Two of these are needed a year, for thrusters of a small pool vehicle. Each works beside a thruster of the opposite hand, so this one is a right-hand screw.

Distances run forward from the back of the coupler:
- Coupler: hexagon 11 mm across flats, 0 to 9.5 mm; then an M4 stud to 18 mm. An M4 locknut, 7 mm across flats and 5 mm high, clamps the propeller.
- A fixed grille ends at 7.7 mm, with a 21 mm hole for the hub. Blades stay at least 2 mm ahead of it.
- A mesh guard lies at 19.5 mm. Round the blades the duct is at least 60 mm inside.

The motor gives 0.016 N m at 6,400 rpm, a quarter of its stall torque, and should run there. Aim for 3.5 N in open water. Design the blades for 8 N together. It runs both ways in chlorinated water.

The motor's torque, not the duct, limits the diameter. Two blades, 43 mm across with 20 mm pitch, are estimated to take 0.016 N m at 6,400 rpm and to give 3.9 N. Both figures need a test. The sections are plain ellipses, alike ahead and astern.

The blades thin from about 2 mm at the hub to 1.1 mm at the tip. With 4 N on each blade, 7 mm out from the hub, the root sees 28 N mm / 3.2 mm³ = 9 MPa, which PA12 bears easily. Nylon powder printing needs no supports under the twisted blades.

The hub is 16 mm outside and passes the grille with 2.5 mm all round. Its hexagonal socket is 11.2 mm across flats, with a coned mouth to find the coupler. The nut presses on a 2 mm web, in a 12 mm well. The blades start 2.1 mm ahead of the grille.

CAD program (build123d, mm):

```python
"""Right propeller."""

import math
from build123d import *

COUPLER_AF = 11
COUPLER_L = 9.5
STUD_D = 4
PROP_D, PROP_PITCH, PROP_BLADES, BLADE_Z = 43, 20, 2, 11.6  # it loads the motor to a quarter of its stall torque
PROP_HUB_D, PROP_HUB_L, PROP_WEB, NUT_WELL_D = 16, 15, 2, 12
BLADE = [(6.8, 7, 2.2), (10, 9, 1.8), (14, 10, 1.5), (18, 9, 1.3), (PROP_D / 2 - 0.2, 5, 1.1)]  # radius, chord, thickness


def profile(points, plane=Plane.XZ):
    with BuildSketch(plane) as sketch:
        Polygon(*points, align=None)
    return sketch.sketch


def ring(outer, inner, start, end):
    """Section of a plain ring about z, from its diameters."""
    return profile([(inner / 2, start), (outer / 2, start), (outer / 2, end), (inner / 2, end)])


def make_left_propeller():
    with BuildPart() as blade:
        for radius, chord, thick in BLADE:
            with BuildSketch(Plane.YZ.offset(radius)):
                with Locations((0, BLADE_Z)):
                    Ellipse(chord / 2, thick / 2, rotation=-math.degrees(math.atan(PROP_PITCH / (2 * math.pi * radius))))
        loft()
    with BuildPart() as part:
        revolve(ring(PROP_HUB_D, STUD_D + 0.3, 0.5, PROP_HUB_L), Axis.Z)
        fillet(part.edges().filter_by(GeomType.CIRCLE).group_by(SortBy.RADIUS)[-1], 0.8)
        revolve(ring(NUT_WELL_D, 0, COUPLER_L + PROP_WEB, PROP_HUB_L), Axis.Z, mode=Mode.SUBTRACT)
        with PolarLocations(0, PROP_BLADES):
            add(blade.part)
        with BuildSketch():
            RegularPolygon(COUPLER_AF / 2 + 0.1, 6, major_radius=False, rotation=30)
        extrude(amount=COUPLER_L, mode=Mode.SUBTRACT)
        revolve(profile([(0, 0.5), (COUPLER_AF / 2 + 1.1, 0.5), (COUPLER_AF / 2 - 0.2, 1.8), (0, 1.8)]), Axis.Z, mode=Mode.SUBTRACT)
    return part.part


piece = make_left_propeller()

with BuildPart() as part:
    add(piece)
    mirror(about=Plane.XZ, mode=Mode.REPLACE)

result = part.part
```
